Under a robot's tool flange sits a rotary feed-through whose outer ring must not turn with the tool. Design the piece that holds it to the wrist. The wrist offers an upright flat face, 62 mm from the flange's axis, with two M5 threads 14 mm apart on a level line. An 8 mm pin sticks out sideways from the ring, to 69 mm from the axis, 86 mm below that line and midway between the threads. The ring reaches 50 mm from the axis and may sit a millimetre high or low. Allow 5 N m for seal drag and the pull of hose and cable. The yearly need is 400.

A flat strip does the job, because face and pin line up: 32 × 108 mm, cut from 6 mm S355. It hangs 12 mm clear of the ring. The 5 N m act on the pin about 65 mm from the axis, so the strip sees 77 N, and at the screws 77 × 86 / 811 mm³ = 8 MPa. The thickness gives the pin a broad flank to bear on.

The pin runs in an upright slot, 8.5 × 11 mm. Sideways it has only 0.25 mm of play each way, which stops the ring from turning. Up and down it has 1.5 mm, so the stay never pulls the feed-through out of line.

Laser cutting needs no tool and makes outline, slot and both 5.5 mm holes in one go. Corners are rounded to 4 mm, and the strip is tumbled and zinc plated.

CAD program (CadQuery, mm):

```python
"""Torque stay, drawn lying flat: y is up when it is fitted, z is its thickness.

The origin lies 120 mm beside the strip's middle line and 25 mm above the line of the screw holes.
"""

from math import cos, radians, sin
import cadquery as cq


def polar(r, angle, centre=(0, 0)):
    return centre[0] + r * cos(radians(angle)), centre[1] + r * sin(radians(angle))


def ring(r, count, first=0, centre=(0, 0)):
    return [polar(r, first + 360 * k / count, centre) for k in range(count)]


WRIST_REACH = 120
FLANGE_DROP = 95
CLEAR = {3: 3.4, 4: 4.5, 5: 5.5, 6: 6.6, 8: 9, 10: 11, 12: 13.5}
STAY_SPOTS = ring(7, 2, 0, (WRIST_REACH, -25))
STAY_THICK = 6
STAY, STAY_PIN = (32, -15, -123), -FLANGE_DROP - 16

wide, top, foot = STAY
stay = (
    cq.Workplane("XY")
    .pushPoints([(WRIST_REACH, (top + foot) / 2)])
    .rect(wide, top - foot)
    .extrude(STAY_THICK)
    .edges("|Z")
    .fillet(4)
    .faces(">Z")
    .workplane(origin=(0, 0, 0))
    .pushPoints(STAY_SPOTS)
    .hole(CLEAR[5])
    .pushPoints([(WRIST_REACH, STAY_PIN)])
    .slot2D(11, 8.5, 90)
    .cutThruAll()
)

result = stay
```
